Annual need: 400,000. The part joins the pivot-end cap of a 32 A fuse to the wire terminal beside it. Measure from the pole's middle and the housing's back, y along and z up, in mm. The cap, 10.3 across and 9.5 long, comes to rest centred at (y, z) (16.7, 32.0), sloping 10° down toward +y. It swings in about a pivot at (9.5, 46.5), so it travels mostly toward +y. Something else keeps it home.

Behind the cap, a wall stands at y 25.4, and 0.7 in front of it is kept for a steel spring that squeezes the contact on the cap. A slot right across the wall, centred on z 22.9 and at least 1.1 high, lets the contact through to the terminal. The side walls are 14 apart. The terminal's cage is centred on y 31, 7.8 long and 9.4 wide inside. An M5 screw bears on the contact there, whose underside must lie at z 22.5; 0.9 of thickness fits. Air: up to 70 °C.

The cap travels along the pole here, so the clip lies on its side: a U whose web stands upright at y 24.3 and whose jaws point toward -y, to meet the cap. They are 5.6 mm wide, 10.3 apart and straight up to about 6.6 mm from the web's middle. No lips close behind the cap, as it is kept home elsewhere; a 16° flare leads it in.

The strip runs straight down from the web and turns once, outward under the screw. At 8.6 x 0.8 mm it fits the cage and carries 32 / 6.9 = 4.6 A/mm².

I choose silver-plated ETP copper for its conductivity, since the steel spring does the squeezing. One strip thickness throughout lets a progressive die cut and form the whole contact.

CAD program (CadQuery, mm):

```python
"""Lower contact."""

from math import atan2, cos, degrees, radians, sin, tan
import cadquery as cq

PLAY = 0.2
RIB = 1.3
CAP_D = 10.3
SCREW_Y = 31
CAGE_T = 1.6
CAGE_L = 7.8
CAGE_Z = 15.4
WIRE_ROOM = 5.5
SHAFT_Y = SCREW_Y - CAGE_L / 2 - 2 * PLAY
STRIP_T, STRIP_W, STRIP_R = 0.8, 8.6, 0.8
JAW_L = 6.8
JAW_W = 5.6
FLARE_L = 1.4
FLARE = 16
CLAMP_T = 0.5
TAIL_Z = CAGE_Z + CAGE_T + WIRE_ROOM + STRIP_T / 2
RISER_Y = SHAFT_Y - RIB - CLAMP_T - STRIP_T / 2 - PLAY
LOWER_Z = 30.5


def toward(start, length, angle):
    """The point that lies length from start, at angle from the first axis."""
    return start[0] + length * cos(radians(angle)), start[1] + length * sin(radians(angle))


def side(path, thickness, radius):
    """The ends of the straight stretches along the right side of a bent strip."""
    headings = [degrees(atan2(q[1] - p[1], q[0] - p[0])) for p, q in zip(path, path[1:])]
    points = [toward(path[0], thickness / 2, headings[0] - 90)]
    for corner, a, b in zip(path[1:-1], headings, headings[1:]):
        setback = (radius + thickness / 2) * abs(tan(radians(b - a) / 2))
        points.append(toward(toward(corner, -setback, a), thickness / 2, a - 90))
        points.append(toward(toward(corner, setback, b), thickness / 2, b - 90))
    points.append(toward(path[-1], thickness / 2, headings[-1] - 90))
    return points


def bent(workplane, path, thickness, radius):
    """The section of a strip that is bent along its middle line, on the workplane."""
    there = side(path, thickness, radius)
    back = side(path[::-1], thickness, radius)
    outline = workplane.moveTo(*back[-1])
    for points in (there, back):
        outline = outline.lineTo(*points[0]).lineTo(*points[1])
        for bend_end, line_end in zip(points[2::2], points[3::2]):
            outline = outline.tangentArcPoint(bend_end, relative=False).lineTo(*line_end)
    return outline.close()


def both_ways(path):
    """A path from the middle outward, with its mirror image."""
    return [(-a, *rest) for a, *rest in reversed(path)] + path


LOWER_SEAT = cq.Plane(origin=(0, RISER_Y, LOWER_Z), xDir=(1, 0, 0), normal=(0, 0, -1))
JAW_X = (CAP_D + STRIP_T) / 2
LOWER_JAW = [(JAW_X, 0), (JAW_X, JAW_L), toward((JAW_X, JAW_L), FLARE_L, 90 - FLARE)]
TAIL_END = SCREW_Y + CAGE_L / 2
LOWER_PATH = [(RISER_Y, LOWER_Z), (RISER_Y, TAIL_Z), (TAIL_END, TAIL_Z)]

jaw = bent(cq.Workplane(LOWER_SEAT), both_ways(LOWER_JAW), STRIP_T, STRIP_R).extrude(
    JAW_W / 2, both=True
)
tail = bent(cq.Workplane("YZ"), LOWER_PATH, STRIP_T, STRIP_R).extrude(STRIP_W / 2, both=True)

result = jaw.union(tail)
```
